The front wall of a wheelbarrow's tray overhangs the wheel and needs propping. Trays differ, so the prop must swing to find the wall.

Datum: the midpoint between its two pivots, mm.
- The pivots are slots in upright steel lugs, 4 thick and centred 77 either side. Each slot takes a flat tongue 12 x 4 and lets it turn through 30°.
- The wall is met about 300 from the pivots.
- A tyre 104 wide turns between the pivots and needs 10 free on each side.
- When the load slides forward, up to 393 N presses on the middle of the prop.
- It goes in after painting, without loose fasteners or tools, and must not fall out on rough ground.

Expect to make 50,000 a year.

A springy bow answers both the swing and the fitting. I fold 20 x 4 flat bar into an inverted U whose feet turn inwards as tongues. Each leg is pulled out by 12 mm, let go, and springs into its lug. I estimate 20 N for that; at 293 mm it bends the leg to 20 × 293 / 53.3 = 110 MPa, so it returns fully. Each tongue ends 7.5 mm past the lug's inner face.

The corners at the top are 120 apart. With 393 N at the middle, taken as a simple beam, the bar sees about 221 MPa, so the steel is S355. The crown rises 5 mm, so the wall meets its middle first.

The bar narrows to 12 for the tongue and for 9 mm up the leg. It is cropped and folded in a die with the bends across the grain, at 6 mm inside radius, and the crown is set on a brake. With no tray fitted, about 70 N at the crown would start to twist the tongues.

CAD program (CadQuery, mm):

```python
"""Stay."""

import cadquery as cq

HEAVY_T = 4  # stay and lugs, which are bent across their thickness in use
STAY_W, STAY_H, STAY_CROWN = 20, 293, 5
STAY_FOOT_Y, STAY_TOP_Y = 86.5, 60
STAY_CROWN_R, STAY_BEND_R = 100, 6  # inside; the corners are as tight as S355 bends across its grain
TANG_W, TANG_L, TANG_RISE = 12, 19, 9
STAY_CORNERS = [
    (-STAY_FOOT_Y, 0), (-STAY_TOP_Y, STAY_H), (0, STAY_H + STAY_CROWN),
    (STAY_TOP_Y, STAY_H), (STAY_FOOT_Y, 0)]

# middle of the strip's thickness, closed across the feet
centreline = (
    cq.Sketch()
    .polygon([*STAY_CORNERS, STAY_CORNERS[0]])
    .vertices("not >Y").fillet(STAY_BEND_R + HEAVY_T / 2)
    .reset()
    .vertices(">Y").fillet(STAY_CROWN_R + HEAVY_T / 2)
    .reset()
)
outline = centreline.wires().vals()

inside = (
    cq.Workplane("XY").add(outline).toPending()
    .offset2D(-HEAVY_T / 2)
    .extrude(STAY_W, both=True)
)
gap = cq.Workplane("XY").box(2 * (STAY_FOOT_Y - TANG_L), 2 * TANG_RISE, 2 * STAY_W)

# each foot narrows to a tang
tang_sides = (
    cq.Workplane("YZ")
    .rarray(1, TANG_W + STAY_W, 1, 2)
    .rect(2 * TANG_RISE, STAY_W)
    .extrude(2 * STAY_FOOT_Y, both=True)
)

stay = (
    cq.Workplane("XY").add(outline).toPending()
    .offset2D(HEAVY_T / 2)
    .extrude(STAY_W / 2, both=True)
    .cut(inside)
    .cut(gap)
    .cut(tang_sides)
)

result = stay
```
